- Quietens the air that a robot vacuum's fan blows out, just before it leaves through the side of the body.
- It stands across an upright channel between two moulded walls. They are 35.0 mm apart at the channel's sill and 36.1 at the top, because of draft. The ceiling is 57 mm above the sill.
- Behind it, eight slots of 2.5 x 40 mm lead outside.
- Along the air's path the two walls face each other for about 11 mm. Past that the channel widens, and a screw post stands in it.
- The air is filtered, dry and near room temperature. The fan must not be throttled noticeably.
- It is put in from above, before the ceiling closes, and glued to the walls.
- 100,000 robots a year, one in each.

To damp noise without choking the fan, the air must go through the pad slowly. So the pad fills the whole channel: 36 × 56.5 mm is 20 cm², two and a half times the 8 cm² of the slots behind it.

It is a plain rectangle of open-cell foam, 5 mm thick: reticulated polyurethane of 30 pores an inch, as the membranes in ordinary foam would throttle the fan. A steel-rule die cuts it from sheet with straight edges and no holes, and it can't go in the wrong way round.

The walls taper, but the pad needn't. At 36 mm it is squeezed by 1 mm at the sill and just fills the top, so it slides in from above and grips as it goes down. Glue then holds it against the push of the air, for which so light a squeeze may not be enough. Its height leaves 0.5 mm under the ceiling. A little air may slip past there, which matters little because the air is already filtered. Pressure loss and noise are to be measured with the fan.

CAD program (CadQuery, mm):

```python
"""Exhaust foam, drawn lying flat: x is its height in the channel, y its width, and z runs along the air's path. The origin is the middle of one face."""

import cadquery as cq

EXHAUST = (5, 36, 56.5)

foam = cq.Workplane("XY").rect(EXHAUST[2], EXHAUST[1]).extrude(EXHAUST[0])

result = foam
```
